This is the plate that a railway brake unit of 80 kg is drawn up against on a lifting head. Heights are from the head's tilt axis. Behind the plate stand two 8 mm cheeks, centre planes 71 mm apart, each with a tab 50 mm long and 8 mm proud, centred on the axis height. In front, a locating peg with a 15.6 mm stub sits 36 mm below, and a guide lip, 70 wide and 10 thick, has its underside at 85 mm above. The unit has two M12 threads 16 mm either side of centre, 68 mm above. Its screws are standard captive ones: M12 for the last 18 mm, 9 mm shank. They must never come loose from the plate. A tilt screw pushes on the back, about 55 mm below, with 3.9 kN. The unit's centre is 213 mm ahead. Room 110 × 200 mm; 20 a year.

The tilt screw's push decides the thickness. 3.9 kN midway between cheeks 71 mm apart bends the plate with 69 N m. Spread over some 60 mm of height, 10 mm of S355 sees about 70 MPa.

The plate is 102 × 190 mm, laser-cut. Two slots, 8.4 × 50.4 mm, take the cheeks' tabs, which stop 2 mm below the front face and leave room for plug welds that can be dressed flush. A 16 mm hole takes the peg's stub. The top edge ends level with the lip's upper face.

The two screw holes are tapped M12. Each captive screw is wound right through once; its 9 mm shank then hangs free in the thread and cannot drop out. The unit's overhang, 785 N × 0.213 m, pulls on the pair with about 1.6 kN over the 104 mm down to the peg.

CAD program (FreeCAD, mm):

```python
"""Face plate."""

import FreeCAD as App
import Part
from FreeCAD import Vector

WELD_PLAY = 0.4  # play of a piece that is welded into a hole
END_PLAY = 0.5  # on each side of a piece that runs between two faces
SQUARE = 60
BAR_T = 10
CHEEK_T = 8
SHIM_T = 1
CHEEK_IN = SQUARE / 2 + SHIM_T + END_PLAY
FACE_W = 102
FACE_H = 190
TAB_L = 50
LOCK_SCREWS = [(-16, 68), (16, 68)]
LOCK_M = 12
LOCATOR_Z = -36
LOCATOR_HOLE = 16

plate = Part.makeBox(FACE_W, FACE_H, BAR_T, Vector(-FACE_W / 2, -FACE_H / 2, 0))
plate = plate.makeFillet(4, [e for e in plate.Edges if e.BoundBox.ZLength > BAR_T / 2])

cuts = []
slot_w = CHEEK_T + WELD_PLAY
slot_l = TAB_L + WELD_PLAY
for side in (-1, 1):
    x = side * (CHEEK_IN + CHEEK_T / 2)
    cuts.append(Part.makeBox(slot_w, slot_l, BAR_T, Vector(x - slot_w / 2, -slot_l / 2, 0)))
for x, y in LOCK_SCREWS:
    # M12: the lock screws are wound through, and are then captive by their waists
    cuts.append(Part.makeCylinder(LOCK_M / 2, BAR_T, Vector(x, y, 0)))
cuts.append(Part.makeCylinder(LOCATOR_HOLE / 2, BAR_T, Vector(0, LOCATOR_Z, 0)))

result = plate.cut(cuts)
Part.show(result)
```
